- Carries one end of a sprung drive arm under a driverless vehicle. The arm rocks ±1.1° about this pivot.
- Datum: the frame web's face, z = 0, on the pivot axis. The web is 9.5 mm thick, with a 52 mm bore and four M8 threads on a 78 mm circle.
- Holds a spherical plain bearing, 30 x 47 x 22 mm. Its outer ring is 18 mm wide and centred at z = 15; the inner ring's sphere is 40.7 mm. The bearing goes in from the arm's side.
- The arm's face passes at z = 29. The vehicle's underside is 54 mm below the axis.
- Load: 4 kN radial, and 3.5 kN along the axis toward the web.
- Dusty factory floor, indoors.
- 240 a year.

The web is thinner than the bearing's outer ring, so the bearing can't sit in the web itself. It needs a flanged housing, and since everything but the screw holes is round, I turn it from S355.

A 5 mm spigot, 0.05 mm under the 52 mm bore, takes the radial load, so the screws only clamp. The rim is 95 mm across and 8 mm thick. M8 heads on the 78 mm circle then stay inside its edge and clear the 62 mm boss by 1.5 mm.

The boss ends at z = 24, flush with the outer ring and 5 mm short of the arm. Its wall is 7.5 mm round the bearing, which is pressed into a seat 0.02 mm under size.

A 42 mm bore clears the inner ring's sphere and leaves a shoulder 2.5 mm wide. The axial load presses on it with 3,500 / 350 mm² = 10 MPa. Spigot, rim and bore are turned first, then boss and seat; the part is blackened.

The model, in FreeCAD:

```python
"""Pivot housing. z = 0 lies on the web, and its spigot in the web's bore."""

import math
import FreeCAD as App
import Part
from FreeCAD import Vector

LEAD_IN = 0.5
SEAT_TIGHT = 0.02
CLEAR = {3: 3.4, 4: 4.5, 5: 5.5, 6: 6.6, 8: 9, 10: 11, 12: 13.5, 16: 17.5}
PIVOT_BOLTS = 78
PIVOT_PILOT = 52
PIVOT_RIM, PIVOT_BOSS, PIVOT_SPIGOT, PIVOT_BORE = (95, 8), (62, 24), 5, 42  # the bearing's housing, on the web
PILOT_PLAY = 0.05
BALL_JOINT = (30, 47, 22)
BALL_JOINT_RING = 18
Z = Vector(0, 0, 1)


def ring(d, count, z=0, start=45, centre=(0, 0)):
    turns = [math.radians(start + 360 * k / count) for k in range(count)]
    return [Vector(centre[0] + d / 2 * math.cos(a), centre[1] + d / 2 * math.sin(a), z) for a in turns]


def drill(body, points, way, d, depth):
    """Holes whose mouths lie at the points and face that way."""
    return body.cut([Part.makeCylinder(d / 2, depth, p - way * depth, way) for p in points])


def countersink(body, points, way, d, head, depth):
    body = drill(body, points, way, d, depth)
    sink = (head - d) / 2
    return body.cut([Part.makeCone(d / 2, head / 2, sink, p - way * sink, way) for p in points])


def seat(body, z, way, d, depth):
    """A bore on the z axis, with a lead-in."""
    return countersink(body, [Vector(0, 0, z)], way, d, d + 2 * LEAD_IN, depth)


def turned(points):
    """A body of revolution about z from its (radius, z) corners."""
    corners = [Vector(r, 0, z) for r, z in points]
    profile = Part.Face(Part.makePolygon(corners + corners[:1]))
    return Part.makeSolid(profile.revolve(Vector(0, 0, 0), Z, 360))


(rim, thick), (boss, length), pilot = PIVOT_RIM, PIVOT_BOSS, (PIVOT_PILOT - PILOT_PLAY) / 2
housing = turned([(PIVOT_BORE / 2, -PIVOT_SPIGOT), (pilot - LEAD_IN, -PIVOT_SPIGOT), (pilot, LEAD_IN - PIVOT_SPIGOT), (pilot, 0), (rim / 2, 0),
                  (rim / 2, thick), (boss / 2, thick), (boss / 2, length), (PIVOT_BORE / 2, length)])
housing = seat(housing, length, Z, BALL_JOINT[1] - SEAT_TIGHT, BALL_JOINT_RING)
housing = drill(housing, ring(PIVOT_BOLTS, 4, thick), Z, CLEAR[8], thick)

result = housing
Part.show(result)
```
